- The upright on the hinged side of a framed cupboard door. The same piece should serve left and right doors.
- Datum: the door's mid-height and the stile's outer edge.
- The door hangs in an opening 910 mm high, with 2 mm gaps above and below, and is 19 mm thick.
- Two hinges sit on the outer edge, centred 365 mm above and below the datum; each has two 3 x 16 mm screws, 10 mm either side of its centre, mid-thickness.
- Four rails meet the inner edge with tongues 6.8 mm thick and 17.5 mm long.
- Between them, three panels with 6.8 mm edges reach 10.5 mm into the stile and need 7.5 mm more behind them for a soft pad.
- Door mass 4.5 kg, its centre 215 mm from the hinge pin.
- Quantity: 240 a year.

One groove along the whole inner edge can take rails, panels and pads alike, which means one saw or router set-up and no mortises. The panel and its pad need 10.5 + 7.5 = 18 mm, so the groove is 18 mm deep; the rail tongues then have 0.5 mm to spare. At 7 mm wide it leaves 6 mm lips on each side.

The stile is oak with upright grain, 57 x 19 x 906 mm. Behind the groove 39 mm stays solid, so the hinge pilots, 2 mm wide and 15 mm deep, end 24 mm short of it.

The load is small: the upper hinge is pulled with 44 x 215/730 = 13 N.

The pilots lie mid-thickness and symmetrically about mid-height, so the piece can be turned end for end for the other door. The rounded outer front edge, 1.5 mm, then still faces forward.

CAD program (CadQuery, mm):

```python
"""Hinge stile. Origin at the middle of the piece: the outer edge is at x = 28.5, and the front faces -y."""

import cadquery as cq

BOARD = 19
GROOVE = 7
EASE = 1.5
SMALL_PILOT = (2, 15)
HEIGHT = 1270
RAIL = 50
FOOT_H = 101
DRAWER_OPENING = 90
CASE_H = HEIGHT - BOARD
DRAWER_Z = CASE_H - RAIL - DRAWER_OPENING / 2
BOTTOM_RAIL_Z, MIDDLE_RAIL_Z = FOOT_H + RAIL / 2, DRAWER_Z - (DRAWER_OPENING + RAIL) / 2
GAP, DOOR_FRAME = 2, 57
DOOR_H = MIDDLE_RAIL_Z - BOTTOM_RAIL_Z - RAIL - 2 * GAP
DOOR_Z = (MIDDLE_RAIL_Z + BOTTOM_RAIL_Z) / 2
STILE_GROOVE = 18
HINGE_INSET = 88
DOOR_LEAF_SCREW_Z = (-10, 10)
HINGE_Z = [DOOR_Z + s * (DOOR_H / 2 - HINGE_INSET) for s in (-1, 1)]

stile = (
    cq.Workplane("XY")
    .box(DOOR_FRAME, BOARD, DOOR_H)
    .edges("|Z and >X and <Y")
    .fillet(EASE)
)

# Groove along the whole inner edge
groove = (
    cq.Workplane("YZ", origin=(-DOOR_FRAME / 2, 0, 0))
    .rect(GROOVE, DOOR_H)
    .extrude(STILE_GROOVE)
)

# Pilot holes for the hinge leaves
pilots = (
    cq.Workplane("YZ", origin=(DOOR_FRAME / 2, 0, 0))
    .pushPoints([(0, z - DOOR_Z + dz) for z in HINGE_Z for dz in DOOR_LEAF_SCREW_Z])
    .circle(SMALL_PILOT[0] / 2)
    .extrude(-SMALL_PILOT[1])
)

result = stile.cut(groove).cut(pilots)
```
